One of two opposed catches, this part stops a drone's cargo release from sliding back out of its socket; rails carry the weight, so it only takes 51 N along the slide. It moves in a channel 5.2 mm wide and 11.8 mm high under a lid. Measured outward from the mount's centreline, the channel ends at 18.5 mm, the nose must stand at 24 mm, and it must draw in 3 mm to pass the socket's edge at 21.5 mm. A button's tongue, 3 mm thick and 9 mm to each side of the centreline, slides 8.7 mm above the channel floor; its slanted window draws in a round follower of 2.5 mm at 5.5 mm. A 3 mm coil spring pushes outward with 2.4 to 3.5 N, seated at 12.5 mm. The socket must also push the pawl in by itself. Dusty, wet use; 300 a year.

The spring gives under 4 N, so friction matters more than strength. I mill the pawl from 7075-T6 and have it hard anodised with a PTFE film.

It is 5 mm wide and 8.4 mm high, which passes under the tongue. A 2.5 mm peg, 2.8 mm high, stands up into the window. Between 12.5 and 18.3 mm out, the pawl rises to 11.6 mm and nearly fills the channel up to the lid, so it cannot tip when the nose is loaded. Drawn in by 3 mm, that step still clears the tongue by 0.5 mm.

The nose has a 30° ramp over 4.5 mm of its width. The ramp falls back 2.6 mm, to 21.4 mm, so the socket's edge at 21.5 mm meets the slope and pushes the pawl in. The other side is square and holds: 51 N × 5.5 mm / 35 mm³ is 8 MPa.

A 3.2 mm hole, 9 mm deep from the inner end, houses the spring.

The model, in FreeCAD:

```python
"""Front pawl."""

import math

import FreeCAD as App
import Part
from FreeCAD import Vector

MOUNT_H = 18.5
LATCH_Z = 6.7
LATCH_PLAY = 0.1
BUTTON_H = MOUNT_H - LATCH_Z - 2 * LATCH_PLAY
PAWL_W = 5
PAWL_H = 8.4
PAWL_TIP = 24
PAWL_R = 0.8
RAMP_L, RAMP_ANGLE, RAMP_R = 4.5, 30, 0.3
PAWL_STEP = (12.5, 18.3)
PAWL_Y0, PEG_Y, PEG_D, PEG_H = 3.5, 5.5, 2.5, 2.8
SPRING_HOLE = 3.2
SPRING_DEPTH = 9
SPRING_Z = 4.2
SPRING_L = 2 * (PAWL_Y0 + SPRING_DEPTH)


def upright_edges(shape):
    """The edges of a prism that run along Z."""
    return [e for e in shape.Edges if e.BoundBox.ZLength > 1]


side = -1

half = PAWL_W / 2
ramp_y = PAWL_TIP - RAMP_L * math.tan(math.radians(RAMP_ANGLE))
plan = Part.makePolygon([
    Vector(-half, side * PAWL_Y0, 0),
    Vector(-half, side * PAWL_TIP, 0),
    Vector(half - RAMP_L, side * PAWL_TIP, 0),
    Vector(half, side * ramp_y, 0),
    Vector(half, side * PAWL_Y0, 0),
    Vector(-half, side * PAWL_Y0, 0),
])
pawl = Part.Face(plan).extrude(Vector(0, 0, PAWL_H))
pawl = pawl.makeFillet(RAMP_R, [e for e in upright_edges(pawl) if abs(e.CenterOfMass.y) > PAWL_STEP[1]])

button = Part.makeBox(PAWL_W, PAWL_STEP[1] - PAWL_STEP[0], BUTTON_H - PAWL_H,
                      Vector(-half, side * PAWL_STEP[1], PAWL_H))
button = button.makeFillet(PAWL_R, upright_edges(button))
peg = Part.makeCylinder(PEG_D / 2, PEG_H, Vector(0, side * PEG_Y, PAWL_H))
pawl = pawl.multiFuse([button, peg]).removeSplitter()

spring_hole = Part.makeCylinder(SPRING_HOLE / 2, SPRING_L, Vector(0, -SPRING_L / 2, SPRING_Z), Vector(0, 1, 0))
result = pawl.cut(spring_hole)
Part.show(result)
```
